- All of a robot arm's cables and vacuum lines enter its base through this plate, which also earths the arm.
- Datum: centre of the base's opening, seen from outside; x right, y up.
- Base: opening 92 x 126; M4 threads at (±52, ±69).
- Two power connectors at (±31, −26): the part behind the plate is 21 x 41, with M4 screws 28 above and below centre.
- Hose gland M20 x 1.5 at (0, −26).
- Inside: a circuit board centred at (0, 37), on M3 standoffs at ±37.5 and ±18.5 from there.
- M5 earth terminals at (0, −53) inside and (0, 3) outside.
- The base is closed behind, so nuts can't be held there once it is fitted.
- Painted silver.
- 60 a year.

Since nobody can hold a nut behind it, everything screws into the plate itself, and that sets the thickness. In 4.76 mm of 5052 an M3 thread gets nine turns, an M5 six and the gland's M20 x 1.5 three. Aluminium also carries the earth current from terminal to terminal. Paint under a terminal could stop it, so a circle of 14 mm is masked round each M5 thread, on the back at (0, −53) and on the front at (0, 3).

The outline is 116 x 150 with R 5 corners, 12 mm over the opening all round, with clearance holes for the base's four screws. The connectors get cut-outs of 23 x 43, which leave 1 mm round their bodies. Between those and the gland's thread 9.5 mm of metal remains.

Laser cutting makes outline, windows and holes in one go, then the threads are tapped. The program draws threaded holes at the thread's full diameter, which would leave nothing to tap, so the cutting file needs them at 2.5 mm for M3, 3.3 for M4, 4.2 for M5 and 18.5 for the gland. Connectors, gland, board and earths can be fitted on the bench, and the plate goes on as one unit.

CAD program (build123d, mm):

```python
"""Connector plate."""

import math
from collections import namedtuple
from build123d import *

PANEL_W = 116
PANEL_H = 150
PANEL_T = 4.76
PITCH = {3: 0.5, 4: 0.7, 5: 0.8, 6: 1, 8: 1.25, 10: 1.5, 12: 1.75, 20: 1.5}  # M20 is the fine thread of glands
TAP_DRILL = {3: 2.5, 4: 3.3, 5: 4.2, 6: 5, 8: 6.8, 10: 8.5, 12: 10.2, 20: 18.5}
CLEARANCE = {3: 3.4, 4: 4.5, 5: 5.5, 6: 6.6, 8: 9, 10: 11, 12: 14}
DRILL_POINT = math.tan(math.radians(20))  # of a 140 degree drill


def lift(z):
    return Pos(0, 0, z)


def corners(x, y):
    return [(x, y), (-x, y), (-x, -y), (x, -y)]


Holes = namedtuple("Holes", "face points d depth kind through sink", defaults=("clear", True, 0))
Bore = namedtuple("Bore", "face d depth lead through", defaults=(0.5, False))


def clear(face, points, thread, wall):
    return Holes(face, points, CLEARANCE[thread], wall)


def tapped_through(face, points, thread, wall):
    return Holes(face, points, thread, wall, "tap")


def drilled_depth(holes):
    """How deep the drill's full diameter goes."""
    if holes.through:
        return holes.depth + 0.5
    return holes.depth + {"tap": 2 * PITCH.get(holes.d, 0), "ream": 1}.get(holes.kind, 0)


def turned(profile):
    """A solid of revolution about Z through (r, z) or (r, z, chamfer)."""
    with BuildPart() as solid:
        with BuildSketch(Plane.XZ):
            Polygon(*chamfered(profile), align=None)
        revolve(axis=Axis.Z)
    return solid.part


def chamfered(profile):
    points = []
    for k, (r, z, *size) in enumerate(profile):
        if not size:
            points.append((r, z))
            continue
        for other in (profile[k - 1], profile[(k + 1) % len(profile)]):
            share = size[0] / math.dist((r, z), other[:2])
            points.append((r + (other[0] - r) * share, z + (other[1] - z) * share))
    return points


def cutter(feature):
    """The room that one hole or bore takes."""
    r = feature.d / 2
    if isinstance(feature, Bore):
        bottom = -feature.depth - 0.5 * feature.through
        mouth = [(r, -feature.lead), (r + feature.lead, 0)] if feature.lead else [(r, 0)]
        return turned([(0, bottom), (r, bottom), *mouth, (0, 0)])
    bottom = -drilled_depth(feature)
    if feature.through or feature.kind == "spot":
        wall = [(0, bottom), (r, bottom)]
    elif feature.kind == "clear":
        wall = [(0, bottom - r * DRILL_POINT), (r, bottom)]
    else:
        pilot = TAP_DRILL[feature.d] / 2 if feature.kind == "tap" else r - 0.1
        wall = [(0, bottom - pilot * DRILL_POINT), (pilot, bottom), (pilot, -feature.depth), (r, -feature.depth)]
    mouth = [(r, r - feature.sink / 2), (feature.sink / 2 + 0.8, 0.8), (0, 0.8)] if feature.sink else [(r, 0), (0, 0)]
    return turned([*wall, *mouth])


def machine(features):
    """Cuts holes and bores from the part that is being built."""
    for feature in features:
        tool = cutter(feature)
        with Locations(*[feature.face * Pos(*point) for point in getattr(feature, "points", [(0, 0)])]):
            add(tool, mode=Mode.SUBTRACT)


PANEL_POINTS = corners(PANEL_W / 2 - 6, PANEL_H / 2 - 6)
CONNECTORS, PANEL_GLAND = [(-31, -26), (31, -26)], (0, -26)
CONNECTOR_SCREWS = [(0, -28), (0, 28)]
EARTH_INSIDE, EARTH_OUTSIDE = (0, -53), (0, 3)
BOARD_W, BOARD_H, BOARD_AT = 84, 46, (0, 37)
BOARD_POINTS = corners(BOARD_W / 2 - 4.5, BOARD_H / 2 - 4.5)


def connector_plate_holes():
    top = lift(PANEL_T)
    return [
        clear(top, PANEL_POINTS, 4, PANEL_T),
        *[tapped_through(top * Pos(*at), CONNECTOR_SCREWS, 4, PANEL_T) for at in CONNECTORS],
        tapped_through(top * Pos(*BOARD_AT), BOARD_POINTS, 3, PANEL_T),
        tapped_through(top, [EARTH_INSIDE, EARTH_OUTSIDE], 5, PANEL_T),
        tapped_through(top, [PANEL_GLAND], 20, PANEL_T),
    ]


with BuildPart() as plate:
    with BuildSketch():
        RectangleRounded(PANEL_W, PANEL_H, 5)
        with Locations(*CONNECTORS):
            RectangleRounded(23, 43, 2, mode=Mode.SUBTRACT)
    extrude(amount=PANEL_T)
    machine(connector_plate_holes())

result = plate.part
```
